Inside a humanoid serving robot, the torso shell hangs from its neck on the internal frame. One part bridges the distance between them.

Datum: the frame's top face, on the neck's axis.

- Below: an M6 thread in the frame, 16 mm deep.
- Above: the underside of the torso's neck floor, at 83 mm. On the axis it has a 10.4 mm hole with a loose steel sleeve, 10 mm across and as long as the floor is thick. An M6 screw comes down through the sleeve and reaches 11.4 mm further.
- Load: about 3 kg of shells resting on it. When the figure is lifted for service, up to 100 N pulls instead. The torso is steadied sideways at its waist.
- Leads and the arms' screws pass close by, so nothing may stand outside a 24 mm circle.
- It is fitted from above and must be tightened firmly with simple tools.
- 200 a year, indoors.

A single turned post does the whole job: thread below, thread above, and the right length between two square shoulders.

I take 16 mm bar in 6061-T6. It leaves 4 mm to the permitted circle all round and carries the whole sleeve and a ring of the neck floor 2.3 mm wide round its hole. The body is 83 mm long. Its M6 stud is 14 mm, which stays short of the bottom of the frame's thread, and is relieved to 4.5 mm under the shoulder so that the shoulder seats flat. That relief is the weakest section: 100 N over 16 mm² is about 6 MPa. Tightening loads it far more: at 3 N·m, with friction of 0.15, the shoulder clamps with about 2.1 kN, and pull and twist together make some 185 MPa. The bar yields at about 276 MPa, which 5 N·m would exceed. So the post is tightened to 3 N·m, which is 30 N on a bar 100 mm out, and the screw above, whose torque passes down through the post, to no more. The upper end is tapped 16 mm deep, more than the screw's 11.4 mm.

A round post offers no grip for a spanner, so a 4 mm cross hole, 40 mm up, takes a bar to tighten it by. The edges are chamfered 0.5 mm. All but the cross hole is lathe work.

CAD program (OpenSCAD, mm):

```openscad
// Neck post.

$fn = 96;
eps = 0.01;

PITCH = 1;  // M6
SHOULDER_Z = 1204;

COLLAR_Z = 1301;
PILLAR_D = 16;
PILLAR_STUD = 14;
PILLAR_TAP = 16;
YOKE_TOP = 14;
NECK_POST = COLLAR_Z - SHOULDER_Z - YOKE_TOP;

EDGE = 0.5;  // chamfers
TOMMY = 4;  // cross hole for a bar to tighten by
TOMMY_Z = 40;
length = NECK_POST;

// A body of revolution about z from [diameter, z] round its section.
module turned(profile) {
    rotate_extrude()
        polygon([for (p = profile) [p[0] / 2, p[1]]]);
}

// A blind thread down from the face at z, with the rest of its core hole and the drill's point.
module tapped(d, z, deep) {
    core = d - PITCH;
    past = deep + 4 * PITCH;
    turned([
        [0, z + eps],
        [d, z + eps],
        [d, z - deep],
        [core, z - deep],
        [core, z - past],
        [0, z - past - 0.18 * core]
    ]);
}

// The outline of a threaded end under a shoulder at z = 0, from its tip.
function stud(d, length) =
    let (relief = d - 1.5 * PITCH)
    [
        [0, -length],
        [d - 2 * PITCH, -length],
        [d, PITCH - length],
        [d, -2],
        [relief, -2],
        [relief, 0]
    ];

difference() {
    turned(concat(stud(6, PILLAR_STUD), [
        [PILLAR_D - 2 * EDGE, 0],
        [PILLAR_D, EDGE],
        [PILLAR_D, length - EDGE],
        [PILLAR_D - 2 * EDGE, length],
        [0, length]
    ]));
    tapped(6, length, PILLAR_TAP);
    translate([0, 0, TOMMY_Z])
        rotate([0, 90, 0])
            cylinder(d = TOMMY, h = 20, center = true);
}
```
